Four 30 kg batteries in stiff cases stand side by side behind a drone passenger, and a floor is needed under them that also joins their box to the frame. With the middle of the batteries' front line as datum, y aft, their footprints are 115 × 440 mm, centred at x = ±59 and ±177; two 40 mm wide frame members lie underneath at y = 50 and 446, between rails whose inner faces are at x = ±250; the box's front wall stands from y = -1.5 to 0 and its cheeks' outer faces at x = ±238.5. Each battery is screwed down at y = 454, 40 mm either side of its centre, into 7 mm inserts that pass up through the floor; a 4 g landing presses with 4.7 kN, and we build twelve a year.

The batteries' stiff cases span from one frame member to the other, so the floor need not work as a beam. It only has to spread the load over the members and tie the box to them. A flat 1.5 mm sheet of 5052 does that, cut by laser and welded in place.

It is 488 mm wide, which leaves 6 mm to each rail and a 5.5 mm ledge outside the cheeks for a weld. At the front a 6 mm ledge does the same for the wall.

Under each battery a slot of 330 × 90 mm is cut out. The slots run from y = 83 to 413, so they stay clear of both members, and each battery still rests on 12.5 mm at either side. Together they take out nearly half the sheet, about 0.45 kg.

Eight 7.5 mm holes at the rear let the 7 mm inserts through. The outer corners have a 4 mm radius.

CAD program (OpenSCAD, mm):

```openscad
// Pack tray.

$fn = 96;

RAIL = 40;
RAIL_X = 270;
RAIL_REAR = 556;
CROSS_Y = [-1085, -810, -125, 140, RAIL_REAR - RAIL / 2];
PACK_SIZE = [115, 440, 280];
PACK_PITCH = 118;
PACK_FRONT = 90;
PACK_LUG = [100, 28, 6];
PACK_SCREW_X = 40;
PACK_NUT_D = 7;
PACK_TRAY_T = 1.5;
PACK_TRAY_LAND = 6;
PACK_TRAY_SLOT = [330, 90];
SIDES = [1, -1];

PACKS = [for (k = [0:3]) (1.5 - k) * PACK_PITCH];

module rounded_rectangle(size, r) {
    offset(r) offset(delta = -r) square(size);
}

// A slot along y, centred, of the given overall length and width.
module slot(length, width) {
    hull()
        for (s = SIDES)
            translate([0, s * (length - width) / 2])
                circle(d = width);
}

module pack_tray() {
    half = RAIL_X - RAIL / 2 - PACK_TRAY_LAND;
    front = PACK_TRAY_T + PACK_TRAY_LAND;

    linear_extrude(PACK_TRAY_T)
        difference() {
            translate([-half, -front])
                rounded_rectangle([2 * half, front + PACK_SIZE[1] + PACK_LUG[1]], 4);

            for (x = PACKS) {
                translate([x, (CROSS_Y[3] + CROSS_Y[4]) / 2 - PACK_FRONT])
                    slot(PACK_TRAY_SLOT[0], PACK_TRAY_SLOT[1]);

                // Holes for the nuts of the pack's screws
                for (s = SIDES)
                    translate([x + s * PACK_SCREW_X, PACK_SIZE[1] + PACK_LUG[1] / 2])
                        circle(d = PACK_NUT_D + 0.5);
            }
        }
}

pack_tray();
```
